The operator of a sealed workspace removes two arm-port doors from inside and needs somewhere to park them. The free place is under an incubator on the back wall.

- Each door is 9.5 mm thick and about 275 x 275 mm. A 12 mm bolt through it projects 38 mm from the sealing face; the bolt's head stands 4 mm proud behind, and the seal 1.2 mm proud in front.
- The two doors are mirror images. From the bolt, each reaches 125 and 150 mm to its sides, 124 mm to its flat edge and 151 mm to the opposite corner.
- With the clamp bar and knob left on the bolt, a door weighs about 10 N.
- The incubator's flat steel underside is 776 mm wide and ends at the room wall, 230 mm behind its front edge. The part is joined to it permanently.
- Doors go in and out with one bare hand, at most 40 N.
- Surfaces are wiped daily with mild disinfectant.
- One per chamber, 100 chambers a year.

Parking should be one push, so the doors lie flat on a hanging shelf with their bolts down. The bolts slide into two notches that open to the front, and bar and knob can stay on below. Each notch is 52 mm wide at its mouth and narrows to 16 mm, so the hand need not aim; the 12 mm bolt then has 2 mm on each side.

The shelf hangs 29 mm below the incubator. Door, seal and bolt head take 14.7 mm, which leaves 14 mm to tilt and lift. Inside, 594 mm holds two 275 mm doors with 44 mm over, as long as their longer sides face outward. The notches are 132 mm off the middle, which leaves 15 mm at each wall and 14 mm between the doors. At 147 mm, all 44 mm would lie between the doors: each notch would be 150 mm from its side wall, just a door's longer reach, so a door would rub there and jam if it were slightly turned. The notches are 90 mm deep. With its flat edge to the back, a door stops 17 mm short of the wall and sticks out 62 mm in front, where it is gripped.

It is one stainless 304 blank, laser-cut and bent four times, with flanges to weld on. Before bending, the front and notch edges are deburred and rounded by about 0.5 mm, because the doors' soft seals slide over them. Left as cut, they would nick the seals, and the hand that wipes them. At 1.9 mm thick, two doors bend the shelf about 2.7 mm; at 1.2 mm it would be about 11 mm.

The model, in OpenSCAD:

```openscad
// Door holder. The port doors are parked in it, their bolts in the notches.
// The front and notch edges, drawn sharp here, are deburred and rounded by 0.5 before bending.
// Origin: on the incubator's underside, 115 mm behind its front edge and 71 mm right of its middle; -y is the front.

$fn = 96;

SHELL_T = 1.9;
eps = 0.01;

length = 220;
width = 594;
height = 29;
flange = 15;

// The space under a hat section, down past its flanges; inside radii of the sheet are one thickness.
module under_hat(width, height, flange, t) {
    ground = width + 2 * flange + 2 * height;
    offset(r = t) offset(delta = -t)
        offset(r = -2 * t) offset(delta = 2 * t) {
            translate([-ground / 2, -height]) square([ground, height]);
            translate([-width / 2, -height]) square([width, 2 * height]);
        }
}

// A hat section along x, of these inside sizes, its flanges on z = 0.
module hat(length, width, height, flange, t) {
    rotate([90, 0, 90])
        linear_extrude(height = length, center = true)
            intersection() {
                difference() {
                    offset(delta = t) under_hat(width, height, flange, t);
                    under_hat(width, height, flange, t);
                }
                translate([-width / 2 - flange, -t])
                    square([width + 2 * flange, height + 3 * t]);
            }
}

// A notch that opens towards -y.
module notch() {
    polygon([
        [-26, -eps], [26, -eps], [26, 0], [8, 40],
        [8, 90], [-8, 90], [-8, 40], [-26, 0]
    ]);
}

difference() {
    rotate([180, 0, 90]) hat(length, width, height, flange, SHELL_T);
    for (x = [-132, 132])  // a parked door reaches 150 outward and 125 inward
        translate([x, -length / 2, -height - SHELL_T - eps])
            linear_extrude(height = SHELL_T + 2 * eps) notch();
}
```
